The last gear in the wheel drive of a 4 kg household robot turns the axle. It runs greased in a closed casing, in both directions.

- Driven by a 12-tooth acetal pinion: module 0.7, 20 degrees, profile shift +0.35, centre distance 18.9 mm. Reduction 3.5:1.
- Torque at the axle: 0.22 N m in steady driving, 0.6 N m at a sill.
- Steel axle, 5.0 mm with a raised knurl, pressed in; it must not slip.
- Measured from the casing's floor, the pinion's teeth run from 0.5 to 5.7, and another gear turns above 5.7.
- Casing wall 16.1 mm from the axle's centre.
- 100,000 a year.

The ratio fixes 42 teeth, and the centre distance is the standard one, so the pinion's +0.35 shift is answered by -0.35 here. At 0.6 N m the tooth force is 0.6 / 0.0147 = 41 N. With a face of 4.8 mm and a form factor of about 0.35, the root sees 41 / (4.8 x 0.7 x 0.35) = 35 MPa for moments at a sill, and 13 MPa in steady driving. Nylon carries that, and it wears better against acetal than acetal on itself. The face also leaves 0.4 to the gear above.

I mould it, because at this number cut teeth would cost more for no gain. A ring-shaped recess leaves a 2.2 mm web, a rim of about 2.1 under the teeth and a hub wall of 2.3. Such even walls shrink evenly and keep the gear round. It is fed through the web, so no tooth has a gate. The bore is 4.94, with a lead-in for the knurl.

CAD program (CadQuery, mm):

```python
"""Axle gear. Its underside is at z = 0, which lies 0.5 above the casing's floor."""

import math
import cadquery as cq

MODULE = 0.7
GEAR_TEETH = 42
SHIFT = 0.35
AXLE_FACE = 4.8


def polar(r, angle):
    return r * math.cos(math.radians(angle)), r * math.sin(math.radians(angle))


def spur(m, teeth, shift=0.0, phase=0.0, addendum=1.0, backlash=0.08):
    """Involute teeth of 20 degrees; one points along x, turned on by phase pitches."""
    pitch, angle = m * teeth / 2, math.radians(20)
    base, tip, root = pitch * math.cos(angle), pitch + m * (addendum + shift), pitch - m * (1.25 - shift)
    mid = (base + tip) / 2

    def involute(a):
        return math.tan(a) - a

    def half(r):
        thickness = m * (math.pi / 2 + 2 * shift * math.tan(angle)) - backlash
        return math.degrees(thickness / (2 * pitch) + involute(angle) - involute(math.acos(min(base / r, 1))))

    def at(k, r, way):
        return polar(r, (k + phase) * 360 / teeth + way * half(r))

    profile = cq.Workplane("XY").moveTo(*at(0, root, -1))
    for k in range(teeth):
        if k > 0:
            profile = profile.lineTo(*at(k, root, -1))
        profile = (
            profile.threePointArc(at(k, mid, -1), at(k, tip, -1))
            .lineTo(*at(k, tip, 1))
            .threePointArc(at(k, mid, 1), at(k, root, 1))
        )
    return profile.close()


result = (
    spur(MODULE, GEAR_TEETH, -SHIFT, 0.5)
    .extrude(AXLE_FACE)
    .faces(">Z")
    .workplane(origin=(0, 0, AXLE_FACE))
    .circle(23 / 2)
    .circle(9.5 / 2)
    .cutBlind(2.2 - AXLE_FACE)
    .faces("<Z")
    .workplane(origin=(0, 0, 0))
    .hole(4.94)
    .faces("<Z")
    .edges(cq.selectors.NearestToPointSelector((0, 0, 0)))
    .chamfer(0.3)
)
```
